Design the carrier for a centrifuge's lid lock, which holds hook, solenoid and two switches in front of a round steel guard. Seen from the front, with the hook's M6 pivot as datum (x right, z up, mm), it takes a hook stop at (4.4, 26), M4 solenoid screws at (50, -30.1) and (50, -58.1), and switch standoffs at (-47.1, 28.4), (-24.9, 18.1), (26.9, 13.9) and (49.1, 24.2); stop and standoffs clinch into 4.2 mm holes. The guard is 108 mm in outside radius, its axis 125.2 mm behind the face that the units stand on, with M4 nuts at z -11 and 21, 69.6 degrees either side of the front. A pull on the locked lid lifts the pivot with 55 N, 16.8 mm in front of that face, and must not shift the lock. The wiring needs a tie point; 2,000 are made a year.

One sheet can hold every unit in its right place to the others, so the lock is built and tried on the bench before it goes in. It is 2 mm galvanised steel, laser-cut and bent twice, with no press tool.

The web is 136 mm wide, enough for all the holes, with its lower left corner cut away. Two wings, 50 mm high, bend back by 69.6 degrees. At that angle each flat wing lies tangent to the round guard just where the nuts are, about 90 mm along, so the screws pull square to both.

The wings' holes are slots, 6 x 4.5 mm, long only in the direction of the wing. They take up error in the bends and in the guard's roundness, and their narrow width lets the lock slide straight up by 0.5 mm at most. They don't stop it from tipping, though: the 55 N lift acts about 104 mm in front of the screws, and these 5.7 N m drag the upper and lower screws, 32 mm apart, along their slots with about 90 N each. Only friction holds that. Tightened to 1.5 N m, an M4 screw clamps with about 1,900 N, and at a friction of 0.15 it holds 280 N, three times the load. If the screws slipped, the 1 mm of play either way in each slot would let the pivot tip up by about 6.5 mm, so they must be tightened to that torque. Two small slots in the web leave a bridge for a cable tie.

CAD program (OpenSCAD, mm):

```openscad
// Lock frame, drawn lying on its back. The origin is on the pivot's axis, in the face that the units stand on;
// x points right, y up (the brief's z) and z to the front. LOCK_Y and LOCK_FRONT count from the guard's axis.

$fn = 96;

SHEET = 2;
LOCK_TIE = [-14, -36];
GUARD_R = 108;
LOCK_Y = -142;
HOOK_SWING = 6;
STRIKER_TIP = 34;
LINK_X = 50;
ARM_HALF = 4.5;
HOOK_STOP = [4.4, 26];
STROKE = round(10 * LINK_X * tan(HOOK_SWING)) / 10;
SOLENOID_AXIS = 16.8;
SOLENOID_Z = -38.8 - STROKE;
SOLENOID_HOLES = 28;
PIVOT_THREAD = 6;
// in series: lid down and hook home
LID_SWITCH_AT = [-36, STRIKER_TIP - 10.8];
HOOK_SWITCH_AT = [38, 2 * ARM_HALF + 10];
SWITCH_HOLES = [[-11.1, 5.15], [11.1, -5.15]];
WEB_HALF = 68;
WING_Z = 5;
WING_H = 50;
WING_SCREWS = [-16, 16];
LOCK_FRONT = LOCK_Y + SOLENOID_AXIS;  // front of the lock frame
WING_REACH = sqrt(pow(WEB_HALF, 2) + pow(LOCK_FRONT + 2 * SHEET, 2) - pow(GUARD_R - SHEET, 2));  // to where a wing touches the guard ring
WING_ANGLE = atan2(WEB_HALF, -LOCK_FRONT - 2 * SHEET) + atan2(WING_REACH, GUARD_R - SHEET);

top = WING_Z + WING_H / 2;
corner_r = 3;
eps = 0.01;

module slot(length, width) {
    hull()
        for (s = [-1, 1])
            translate([s * (length - width) / 2, 0]) circle(d = width);
}

module web_outline() {
    hull() {
        polygon([[-WEB_HALF, top + 6], [-WEB_HALF, -36], [WEB_HALF, top + 6]]);
        // rounded lower corners, at (-44, -70) and (WEB_HALF, -70)
        translate([-44 + corner_r * tan(atan2(70 - 36, WEB_HALF - 44) / 2), -70 + corner_r])
            circle(corner_r);
        translate([WEB_HALF - corner_r, -70 + corner_r]) circle(corner_r);
    }
}

module web() {
    translate([0, 0, -SHEET])
        linear_extrude(SHEET)
            difference() {
                web_outline();
                circle(d = PIVOT_THREAD + 0.2);
                translate(HOOK_STOP) circle(d = 4.2);
                for (s = [-1, 1])
                    translate([LINK_X, SOLENOID_Z + s * SOLENOID_HOLES / 2]) circle(d = 4.4);
                for (p = SWITCH_HOLES) {
                    translate(LID_SWITCH_AT + p) circle(d = 4.2);
                    translate(HOOK_SWITCH_AT + [p[0], -p[1]]) circle(d = 4.2);
                }
                for (x = [-4, 4])
                    translate(LOCK_TIE + [x, 0]) rotate(90) slot(7, 3);
            }
}

// A downward bend about the y axis, with inner radius SHEET.
module bend(angle, width, steps = 24) {
    inner = [for (i = [0 : steps]) SHEET * [sin(angle * i / steps), cos(angle * i / steps)]];
    lap = eps * [cos(angle), -sin(angle)];  // into the flange
    rotate([90, 0, 0])
        linear_extrude(width, center = true)
            polygon(concat(
                [[-eps, 2 * SHEET]],
                [for (p = inner) 2 * p],
                [2 * inner[steps] + lap, inner[steps] + lap],
                [for (i = [steps : -1 : 0]) inner[i]],
                [[-eps, SHEET]]
            ));
}

module wing() {
    length = WING_REACH + 9;
    translate([WEB_HALF, WING_Z, -2 * SHEET]) {
        bend(WING_ANGLE, WING_H);
        rotate([0, WING_ANGLE, 0])
            translate([0, 0, SHEET])
                linear_extrude(SHEET)
                    difference() {
                        hull() {
                            translate([0, -WING_H / 2]) square([1, WING_H]);
                            for (s = [-1, 1])
                                translate([length - corner_r, s * (WING_H / 2 - corner_r)])
                                    circle(corner_r);
                        }
                        // slotted along the wing only, so that the lock can't slide straight up; friction keeps it from tipping
                        for (z = WING_SCREWS)
                            translate([WING_REACH, z]) slot(6, 4.5);
                    }
    }
}

union() {
    web();
    wing();
    mirror([1, 0, 0]) wing();
}
```
